The stern of an underwater vehicle consists of two flooded plastic shells, 200 mm outside and 192 mm inside. This part joins them end to end. The rear joint is permanent; the front one must open for service.

Datum: the seam, forward negative; angles from the vehicle's top.

- Front shell: six countersunk holes for stainless M4 × 10 screws, at -9 mm, every 60° from 0°. A 10 mm vent hole at -23 mm, at 0°, lets the air out.
- Rear shell: an inner stop begins at +30 mm.
- Both shells have a 6 mm round rib on the bore at 150°, from 22.5 to 30 mm either side of the seam. They must set the angle between the shells.
- Foam discs of 179 mm diameter pass through the joint.
- Bending at the seam: 20 N m when the stern is held out freely, 60 N m in rough handling.
- Sea water. 20 a year.

Between the 192 mm shells and the 179 mm foam there are 6.5 mm of radial room. A ring of 191.6 mm outside and 181.6 mm inside uses 5 mm of it. The wall takes M4 threads directly, and the foam still passes with 1.3 mm all round. The screws' tips stand 0.8 mm inside the ring and leave the foam 0.5 mm there.

In handling, the most loaded of six screws carries 4 × 60 / (6 × 0.19) = about 210 N, modest for M4 in aluminium. Plastic threads would wear with each opening. The ring is turned and parted from 6061 tube. Left bare, its threads would corrode in the sea against the stainless screws and seize them. The ring is therefore anodised 20 µm thick after tapping, and the screws are set in copper-free anti-seize grease at each closing. The coat tightens a thread by up to 0.04 mm, so the threads are tapped to 6G. The rear half is scuffed lightly before it is bonded in, as glue holds poorly on sealed anodising.

It is 60 mm long, half in each shell. The rear half goes up to the stop and is bonded over about 180 cm². The six threads sit 9 mm ahead of the seam.

Each end has a 6.5 mm round notch, 8 mm long, at 150°. The shells' ribs drop into them, so the screw holes line up. Chamfers of 1 mm on the outer edges lead the ring into both bores.

A plain ring would close the front shell's vent hole, which spans -28 to -18 mm. A slot is therefore milled through the wall at 0°, 12 mm wide, from the front end to a round end at -17 mm. It clears the hole by 1 mm and leaves 6 mm to the nearest thread.

The model, in build123d:

```python
"""Shell coupling."""

from build123d import *

HULL_D = 200
SHELL_WALL = 4
SHELL_ID = HULL_D - 2 * SHELL_WALL
SPIGOT_D = SHELL_ID - 0.4  # whatever enters a shell
CLOCK_ANGLE = 150
CLOCK_NOTCH_D = 6.5
CLOCK_L = 8
SIX = range(0, 360, 60)
COUPLING_L, COUPLING_WALL, COUPLING_SCREW = 60, 5, 9
COUPLING_VENT_W, COUPLING_VENT_END = 12, 17  # a slot keeps the front shell's vent hole open


def circle_of(r, z, angles, facing=1):
    """Places on a bolt circle; their z points along the axis, or against it."""
    return [Rot(0, 0, a) * Pos(r, 0, z) * Rot(0 if facing > 0 else 180, 0, 0) for a in angles]


def radial(r, z, angles):
    """Places round the axis; their z points outward and their x along the axis."""
    return [Rot(0, 0, a) * Location(Plane((r, 0, z), x_dir=(0, 0, 1), z_dir=(1, 0, 0))) for a in angles]


def turned(outline):
    """Half section of a turned outline."""
    with BuildSketch(Plane.XZ) as half:
        Polygon(*[(d / 2, z) for d, z in outline], align=None)
    return Plane.XZ * half.sketch_local


def through(d, depth):
    return [(0, 2), (d, 2), (d, -depth), (0, -depth)]


def holes(outline, places):
    """Cuts one hole at each place of the piece being built."""
    tool = Solid.revolve(turned(outline).face(), 360, Axis.Z)
    add([p * tool for p in places], mode=Mode.SUBTRACT)


def clock_notch(z, facing):
    """The mouth of the notch in a spigot that ends at z."""
    return circle_of(SHELL_ID / 2, z, [CLOCK_ANGLE], facing)


COUPLING_NOTCHES = [clock_notch(side * COUPLING_L / 2, side)[0] for side in (-1, 1)]
COUPLING_OUT = [(SPIGOT_D - 2, -COUPLING_L / 2), (SPIGOT_D, 1 - COUPLING_L / 2), (SPIGOT_D, COUPLING_L / 2 - 1), (SPIGOT_D - 2, COUPLING_L / 2)]
COUPLING_ID = SPIGOT_D - 2 * COUPLING_WALL
COUPLING_IN = [(COUPLING_ID + 2, -COUPLING_L / 2), (COUPLING_ID, 1 - COUPLING_L / 2), (COUPLING_ID, COUPLING_L / 2)]
COUPLING_TAPS = radial(SPIGOT_D / 2, -COUPLING_SCREW, SIX)  # M4 6G, anodised after tapping
COUPLING_VENT = radial(HULL_D / 2, -COUPLING_VENT_END, [0])[0]

with BuildPart() as coupling:
    revolve(turned(COUPLING_OUT + COUPLING_IN[::-1]), Axis.Z)
    holes(through(4, COUPLING_WALL + 1), COUPLING_TAPS)
    holes(through(CLOCK_NOTCH_D, CLOCK_L), COUPLING_NOTCHES)
    with BuildSketch(Plane(COUPLING_VENT)):  # runs out through the front end
        SlotOverall(COUPLING_L / 2, COUPLING_VENT_W, align=(Align.MAX, Align.CENTER))
    extrude(amount=-(SHELL_WALL + COUPLING_WALL + 1), mode=Mode.SUBTRACT)

result = coupling.part
```
